The left side of a pipe crawler's body, submerged in sewage and gas-filled to 1 bar; 60 a year. Datum in mm: x from the seam, y from the front axle, z from the floor. Holes are (y,z) unless marked.

- Right half: seal cord round (−44,32) to (330,97); M4 threads at y −2 to 278 by 56, z 27.5/102.5, and y −48.5/334.5, z 62/102.5; 4 mm dowels (−49,82), (335,82).
- Axle cartridges: 36 mm, flange at x 53, four M3 on 46; (0,67.5), (285.5,67.5).
- Inside, x 41: bracket M4 (33.5,67.5±22), dowels ±14; posts M3 (214±50,64.5±23); converter M3 (216±40,67.5).
- Outside: sonde M3 (162±40,55), 10 mm spigot between; hoisting stud M5 (136,87).
- Deck, z 108, (x,y): lug M4 (12,−27.5), (12,−17); lift M5 (10,263), (22,289); tail M4 (26,311), (26,324); dowels (12,−37), (10,297).
- Rear, y 340: towing eye M5, x 16, z 74, 1.1 kN.

The half has to be a gas-tight tray with threads on four sides. I mill it from 6061 plate: 60 a year doesn't justify a casting pattern, and rolled plate has no pores to leak through.

Pressure hardly loads the 12 mm side wall. The blind threads set it: the bracket's M4 holes are drilled 9.5 deep, which leaves 2.5 mm of metal. The only ways through into the bay are the two cartridge bores and the sonde's, and each takes an O-ring.

The seam face stays flat for the cord. The 16 screws lie outside the cord, so their holes need no seals. They are counterbored 21 deep, to a seat at x 32, so an M4 x 40 reaches 8 mm into the other half.

One dowel gets a round hole and the other a slot that points at it, so hole spacing can't jam the halves. The bay's corners are R27 below and R10.5 above, which suits long cutters. The belly is rounded R40 at both ends.

The part in build123d (millimetres):

```python
"""Left hull."""

import math
from build123d import *

SIDES = (1, -1)  # right (+x), left
PITCH = {1.6: 0.35, 2: 0.4, 2.5: 0.45, 3: 0.5, 4: 0.7, 5: 0.8, 6: 1}
CLEAR = {1.6: 1.8, 2: 2.4, 2.5: 2.9, 3: 3.4, 4: 4.5, 5: 5.5, 6: 6.6}
LEAD = 0.5  # lead-in of bores and shaft ends
SLIDE = 0.02  # of a dowel in the piece that comes off it
HULL_X, NOSE_Y, DECK_Z, BELLY_Z = 53, -54, 108, 22
TAIL_Y = 340
BELLY_R, DECK_R = 40, 6
HULL_WALL, DECK_WALL, BAY_X, BAY_R = 13, 14, 41, 10.5
CORD_OFFSET = 2.75
GROOVE_W = 2.7
GROOVE_DEPTH = 1.5
SEAM_INSET, SEAM_FIRST, SEAM_PITCH, SEAM_HEAD_X = 5.5, -2, 56, 32
SEAM_SCREWS = [(SEAM_FIRST + k * SEAM_PITCH, z) for k in range(6) for z in (BELLY_Z + SEAM_INSET, DECK_Z - SEAM_INSET)] + [
    (y, z) for y in (NOSE_Y + SEAM_INSET, TAIL_Y - SEAM_INSET) for z in (BELLY_Z + BELLY_R, DECK_Z - SEAM_INSET)]
DOWELS, DOWEL_DEPTH = [(NOSE_Y + 5, 82), (TAIL_Y - 5, 82)], 8
PEG_IN = 6
STUD_Y = 136
STUD_Z = 87
FILL_X = 37
FILL_Y = 236
BONDED_SEAT_D, FILL_SEAT_DEPTH = 14.5, 0.8  # the spot face centres an M8 bonded seal
VALVE_X = 33  # the hull is filled at its tail face
EYE_X = 16
EYE_Z = 74
TAIL_SCREWS = [(s * 26, y) for s in SIDES for y in (311, 324)]
TAIL_WAY = (12.5, 318.5)
WAY_D = 13
WAY_SLANT = 25
WAY_L = (21, 31)
WAY_SPOT_D, WAY_SPOT_DEPTH = 15, 3.8  # a spot face square to the way starts its drill
MAIN_BOARD_Y = 214
MAIN_BOARD_Z = 64.5
MAIN_BOARD_HOLES = [(a * 50, b * 23) for a in SIDES for b in SIDES]
POSTS = [(MAIN_BOARD_Y + a, MAIN_BOARD_Z + b) for a, b in MAIN_BOARD_HOLES]  # they carry the chain guards too
CONVERTER_Y, CONVERTER_EARS = 216, 40  # the left wall cools it
BRAKE_AT = (314, 66)
SONDE_Y, SONDE_Z, SONDE_EARS, SONDE_WAY_D = 162, 55, 40, 10  # outside the metal, on the left flank between the wheels
AXLE_Z = 67.5
WHEELBASE = 285.5
MOTOR_Y = 44
BRACKET_T = 21
BRACKET_EAR_Z = 22
BRACKET_DOWEL_Z = 14
CARTRIDGE_D = 36
CARTRIDGE_PCD = 46
LUG_X = 6.5
LUG_T = 11
LUG_SCREWS = (-27.5, -17)
LUG_DOWEL = (12, -37)
BASE_DOWEL = (10, 297)
BASE_SCREWS = [(s * x, y) for s in SIDES for x, y in ((10, 263), (22, 289))]
X, Y, Z = Vector(1, 0, 0), Vector(0, 1, 0), Vector(0, 0, 1)
DOWNWARD = (Align.CENTER, Align.CENTER, Align.MAX)


def frame(origin, z, x=None):
    return Location(Plane(origin=origin, x_dir=x, z_dir=z))


def facing(normal, points):
    """Places on a face, z out of the metal."""
    return [frame(p, normal) for p in points]


def circle_of(pcd, count=4, start=45):
    return [(pcd / 2 * math.cos(a), pcd / 2 * math.sin(a)) for a in (math.radians(start + k * 360 / count) for k in range(count))]


def bore(places, d, depth, lead=0):
    with Locations(*places):
        Cylinder(d / 2, depth, align=DOWNWARD, mode=Mode.SUBTRACT)
        if lead:
            Cone(d / 2, d / 2 + lead, lead, align=DOWNWARD, mode=Mode.SUBTRACT)


def tap(places, d, depth, pitch=None):
    """A blind thread, with its tap drill two pitches deeper."""
    pitch = pitch or PITCH[d]
    bore(places, d, depth)
    bore(places, d - pitch, depth + 2 * pitch)


def dowel_seats(normal, hole, slot, d, depth):
    """A reamed hole, and a slot that points at it."""
    bore(facing(normal, [hole]), d + SLIDE, depth)
    with BuildSketch(Plane(slot, Vector(slot) - Vector(hole), normal), mode=Mode.PRIVATE) as long_hole:
        SlotOverall(d + 1, d + SLIDE)
    extrude(long_hole.sketch, depth, dir=-normal, mode=Mode.SUBTRACT)


def bay_outline(grow=0):
    """The dry room's outline in y and z."""
    low, high = BELLY_Z + HULL_WALL - grow, DECK_Z - DECK_WALL + grow
    with BuildSketch(mode=Mode.PRIVATE) as bay:
        with Locations(((NOSE_Y + TAIL_Y) / 2, (low + high) / 2)):
            Rectangle(TAIL_Y - NOSE_Y - 2 * (HULL_WALL - grow), high - low)
        fillet(bay.vertices().group_by(Axis.Y)[0], BELLY_R - HULL_WALL + grow)
        fillet(bay.vertices().group_by(Axis.Y)[-1], BAY_R + grow)
    return bay.sketch


WAY_DOWN = -Z.rotate(Axis.Y, -WAY_SLANT)


def loom_way(length):
    """Slanted, so that the looms come out behind the chain guard; a negative length goes up from the deck."""
    along = WAY_DOWN * math.copysign(1, length)
    outside = facing(-along, [Vector(*TAIL_WAY, DECK_Z) - along * WAY_SPOT_DEPTH])
    bore(outside, WAY_SPOT_D, 2 * WAY_SPOT_DEPTH)
    bore(outside, WAY_D, abs(length) + WAY_SPOT_DEPTH)


side = -1

out = X * side
with BuildPart() as half:
    with BuildSketch(Plane.YZ) as flank_view:
        with Locations(((NOSE_Y + TAIL_Y) / 2, (BELLY_Z + DECK_Z) / 2)):
            Rectangle(TAIL_Y - NOSE_Y, DECK_Z - BELLY_Z)
        fillet(flank_view.vertices().group_by(Axis.Y)[0], BELLY_R)
    extrude(amount=side * HULL_X)
    fillet(half.edges().filter_by(Axis.Y).group_by(Axis.Z)[-1].sort_by(Axis((0, 0, 0), out))[-1], DECK_R)
    extrude(Plane.YZ * bay_outline(), side * BAY_X, mode=Mode.SUBTRACT)
    for y in (0, WHEELBASE):
        bore(facing(out, [(side * HULL_X, y, AXLE_Z)]), CARTRIDGE_D, HULL_X - BAY_X, lead=2 * LEAD)
        tap(facing(out, [(side * HULL_X, y + a, AXLE_Z + b) for a, b in circle_of(CARTRIDGE_PCD)]), 3, 7.5)
    tap(facing(out, [(side * HULL_X, STUD_Y, STUD_Z)]), 5, 7.8)
    tap(facing(-out, [(side * BAY_X, MOTOR_Y - BRACKET_T / 2, AXLE_Z + s * BRACKET_EAR_Z) for s in SIDES]), 4, 8.1)
    bore(facing(-out, [(side * BAY_X, MOTOR_Y - BRACKET_T / 2, AXLE_Z + s * BRACKET_DOWEL_Z) for s in SIDES]), 4, PEG_IN + 0.5)
    tap(facing(-out, [(side * BAY_X, y, z) for y, z in POSTS]), 3, 7)
    bore(facing(Z, [(side * x, y, DECK_Z) for x, y in (LUG_DOWEL, BASE_DOWEL)]), 4, PEG_IN + 0.5)
    tap(facing(Z, [(side * (LUG_X + LUG_T / 2), y, DECK_Z) for y in LUG_SCREWS]), 4, 7.5)
    tap(facing(Z, [(x, y, DECK_Z) for x, y in TAIL_SCREWS if x * side > 0]), 4, 8.1)
    tap(facing(Z, [(x, y, DECK_Z) for x, y in BASE_SCREWS if x * side > 0]), 5, 9.3)
    tap(facing(Y, [(side * EYE_X, TAIL_Y, EYE_Z)]), 5, 8.3)
    if side > 0:
        bore(facing(-out, [(0, y, z) for y, z in DOWELS]), 4, DOWEL_DEPTH, lead=0.3)
        extrude(Plane.YZ * (bay_outline(CORD_OFFSET + GROOVE_W / 2) - bay_outline(CORD_OFFSET - GROOVE_W / 2)), GROOVE_DEPTH, mode=Mode.SUBTRACT)
        tap(facing(-out, [(0, y, z) for y, z in SEAM_SCREWS]), 4, 9.2)
        bore(facing(Z, [(FILL_X, FILL_Y, DECK_Z)]), 8, DECK_WALL)  # M8 x 1
        bore(facing(Z, [(FILL_X, FILL_Y, DECK_Z)]), BONDED_SEAT_D, FILL_SEAT_DEPTH)
        tap(facing(-out, [(BAY_X, *BRAKE_AT)]), 3, 7)
        bore(facing(Y, [(VALVE_X, TAIL_Y, EYE_Z)]), 8, HULL_WALL)  # M8 x 1
        loom_way(WAY_L[0])
    else:
        dowel_seats(-out, (0, *DOWELS[0]), (0, *DOWELS[1]), 4, DOWEL_DEPTH)
        seam = facing(out, [(-HULL_X, y, z) for y, z in SEAM_SCREWS])
        bore(seam, CLEAR[4], HULL_X)
        bore(seam, 8, HULL_X - SEAM_HEAD_X)
        tap(facing(-out, [(-BAY_X, CONVERTER_Y + s * CONVERTER_EARS, AXLE_Z) for s in SIDES]), 3, 7)
        tap(facing(out, [(-HULL_X, SONDE_Y + s * SONDE_EARS, SONDE_Z) for s in SIDES]), 3, 7)
        bore(facing(out, [(-HULL_X, SONDE_Y, SONDE_Z)]), SONDE_WAY_D, HULL_X - BAY_X, lead=LEAD)

result = half.part
```
